This cross wall closes the front of a small transport robot's frame and carries the pivot of its front axle. 300 a year, dry indoor use.

Datum: floor and centre line.
- Joins a floor plate (top at 30 mm) and two side walls (inner faces 262 mm each side). A tray lies on its top at 250 mm, held by M4 screws 100 mm each side.
- Pivot at 80 mm height: 25 mm spigot, 90 mm flange, four M8 on a 74 mm circle.
- Two 25 mm stop pins, 95.5 mm each side of the pivot.
- Pivot load: 7 kN upward, 35 mm ahead of the wall, and 540 N m about the vertical.
- Casters and their mounts move through the lower corners: keep free beyond 179 mm from centre, up to 124 mm height.
- Five sensor leads cross 46 to 134 mm right of centre, at 160 to 190 mm height.
- A relay on the left: two M4, 76 mm apart vertically, centred at 216 mm, height 204.
- A cable clip: M4 at 158 mm right, height 129.

The pivot decides the plate. Its M8 screws need about one diameter of thread, so the wall is 8 mm thick. S355 welds readily to the floor and side walls.

Laser cutting gives the whole outline, and two 40 mm tabs drop into floor slots to place the wall for welding. The tabs end 1 mm short of the floor plate's underside, which leaves room for a plug weld.

The lower part is 344 mm wide. At 140 mm height it steps out to the side walls, above the moving caster mounts, with a 15 mm radius in each inner corner. The pivot's 25 mm seat is reamed after welding, since heat would move a finished bore. The stop-pin holes are 25.4 mm, an easy fit for welding.

A 130 x 50 mm window passes the leads; its twin on the left keeps the wall symmetrical. Two 32 x 60 mm windows lie lower down. The tray's M4 threads go 9 mm into the top edge.

The part in FreeCAD (millimetres):

```python
"""Front wall, drawn as seen from the front: x runs to the robot's left, y is the height over the floor, z points forward.
LEFT is named for the robot's own axes; in this drawing it is plain y."""

import math
import FreeCAD as App
import Part
from FreeCAD import Vector

CLEARANCE = 25
BASE_T = 5
WALL_T = 8
FLOOR_Z = CLEARANCE + BASE_T
FRAME_Y = 270
FRAME_Z = 250
INNER_Y = FRAME_Y - WALL_T
CORNER_ARCH_Y = 172
CORNER_ARCH_Z = 140
TAB_L = 40
TAB_SHORT = 1
CROSS_TABS = (-125, 125)
FRONT_DUCT = ((-80, 172), 130, 50, 12)
CLIP_Y = -158
CLIP_Z = 143
CLIP_D = 12
TRAY_TOP_Y = 100
FRONT_PIVOT_Z = 80
STUB_SPIGOT_D = 25
STUB_PCD = 74
STOP_ARM = 95.5
STOP_D = 25
WELD_FIT = 0.4
RELAY_Y = 216
RELAY_Z = 204
RELAY_EARS = 76
PITCH = {3: 0.5, 4: 0.7, 5: 0.8, 6: 1, 8: 1.25}
TAP_DRILL = {3: 2.5, 4: 3.3, 5: 4.2, 6: 5, 8: 6.8}
SIDES = (1, -1)  # left, right
LEFT = Vector(0, 1, 0)


def polar(r, angle):
    return r * math.cos(math.radians(angle)), r * math.sin(math.radians(angle))


def circle_of(pcd, count, start=0):
    return [polar(pcd / 2, start + 360 * k / count) for k in range(count)]


def holes(points, d):
    """Round holes through the wall."""
    return [Part.makeCylinder(d / 2, WALL_T, Vector(x, y, 0)) for x, y in points]


def window(at, length, width, r):
    box = Part.makeBox(length, width, WALL_T, Vector(at[0] - length / 2, at[1] - width / 2, 0))
    return box.makeFillet(r, [e for e in box.Edges if e.BoundBox.ZLength > WALL_T / 2])


def round_off(shape, points, r):
    """Round the upright edges that stand on the points."""
    edges = [
        e for e in shape.Edges
        if any((e.CenterOfMass - Vector(x, y, WALL_T / 2)).Length < 0.01 for x, y in points)
    ]
    return shape.makeFillet(r, edges)


def bored(places, z_dir, d, depth):
    """Holes from each place against z_dir."""
    return [Part.makeCylinder(d / 2, depth, place, z_dir * -1) for place in places]


def tapped(places, z_dir, d, depth):
    """Blind threads; the drill goes three pitches further."""
    return bored(places, z_dir, d, depth) + bored(places, z_dir, TAP_DRILL[d], depth + 3 * PITCH[d])


STUB_SPOTS = circle_of(STUB_PCD, 4, 45)
CLIP_ARM = 8  # from the side of a clip's loop to its screw
CLIP_SCREW_Z = CLIP_Z - CLIP_D / 2 - CLIP_ARM


def tabs(xs):
    """Under a wall, for the slots of the base plate."""
    height = BASE_T - TAB_SHORT
    return [Part.makeBox(TAB_L, height, WALL_T, Vector(x - TAB_L / 2, FLOOR_Z - height, 0)) for x in xs]


half = [(CORNER_ARCH_Y, FLOOR_Z), (CORNER_ARCH_Y, CORNER_ARCH_Z), (INNER_Y, CORNER_ARCH_Z), (INNER_Y, FRAME_Z)]
points = half + [(-x, y) for x, y in half[::-1]]
outline = Part.makePolygon([Vector(x, y, 0) for x, y in points + points[:1]])
wall = Part.Face(outline).extrude(Vector(0, 0, WALL_T))
wall = round_off(wall, [(k * CORNER_ARCH_Y, CORNER_ARCH_Z) for k in SIDES], 15)
wall = wall.multiFuse(tabs(CROSS_TABS)).removeSplitter()

cuts = []
for side in SIDES:
    cuts.append(window((side * 142, 76), 32, 60, 10))
    cuts.append(window((side * FRONT_DUCT[0][0], FRONT_DUCT[0][1]), *FRONT_DUCT[1:]))
cuts += holes([(0, FRONT_PIVOT_Z)], STUB_SPIGOT_D)
cuts += holes([(x, FRONT_PIVOT_Z + y) for x, y in STUB_SPOTS], 8)
cuts += holes([(k * STOP_ARM, FRONT_PIVOT_Z) for k in SIDES], STOP_D + WELD_FIT)
cuts += holes([(RELAY_Y, RELAY_Z + k * RELAY_EARS / 2) for k in SIDES] + [(CLIP_Y, CLIP_SCREW_Z)], 4)
cuts += tapped([Vector(k * TRAY_TOP_Y, FRAME_Z, WALL_T / 2) for k in SIDES], LEFT, 4, 9)

result = wall.cut(cuts).removeSplitter()
Part.show(result)
```
